A stack of magnet and laminated rings on a pump shaft is held up against a shoulder by one nut, which spins with it at 27,000 rpm. Measured in mm from the pump's underside, the shaft's M30 x 1.5 thread runs from 100 to 109, the lowest laminated ring presents a face from 31 to 44 mm diameter at 108, a position sensor reads that ring from 112 upward, and fixed screw heads end at 100, toward which the shaft can drop 0.2 mm. With the nut fitted, the shaft is lowered through magnet poles bored 44.8 mm; 500 nuts are needed a year, and corrosive gas may reach them when the nitrogen purge stops.

The nut has 8 mm of height between the laminated ring and the fixed screw heads. At 7 mm thick it keeps 1 mm clear, or 0.8 mm after a landing, and still gives more than four turns of thread.

Its outside diameter of 42 mm passes the 44.8 mm poles with 1.4 mm all round. Two spanner flats, 38 mm apart, cover only the lower half of its height. The upper half stays round and presses evenly on the laminated ring.

It is turned and threaded from hollow 304 bar. This steel resists the gas and is practically non-magnetic, so the passing flats do not disturb the sensor just above. Speed loads it lightly: as a hoop at its rim, 7,900 × (0.021 × 2,827)² = 28 MPa. The thread is locked with epoxy, since there is no room for a second nut.

The part in build123d (millimetres):

```python
"""Lock nut, upright. Its underside is at z = 0 here, and 101 mm above the pump's underside when fitted."""

from build123d import *

SEAT_Z = 108
LOCK_NUT_R, LOCK_NUT_H, LOCK_NUT_FLATS = 21, 7, 38
LOCK_THREAD = (30, 1.5, SEAT_Z - 8, SEAT_Z + 1)
ON_PLANE = (Align.CENTER, Align.CENTER, Align.MIN)


def section(points):
    """Half section about z. A point is (r, z), (r, z, chamfer) or (r, z, 0, radius)."""
    with BuildSketch() as sketch:
        Polygon(*[p[:2] for p in points], align=None)
        for r, z, *size in points:
            if any(size):
                corner = sketch.vertices().sort_by_distance((r, z))[0]
                (chamfer if size[0] else fillet)(corner, size[-1])
    return Plane.XZ * sketch.sketch


def ring(inner, outer, height, edge=0.5):
    return [(inner, 0, edge), (outer, 0, edge), (outer, height, edge), (inner, height, edge)]


def cut_flats(across, z, height, count=2):
    with Locations((0, 0, z)), PolarLocations(across / 2 + 10, count):
        Box(20, 60, height, align=ON_PLANE, mode=Mode.SUBTRACT)


LOCK_NUT = ring(LOCK_THREAD[0] / 2, LOCK_NUT_R, LOCK_NUT_H, 0.3)

with BuildPart() as nut:
    revolve(section(LOCK_NUT), Axis.Z)
    cut_flats(LOCK_NUT_FLATS, 0, LOCK_NUT_H / 2)

result = nut.part
```
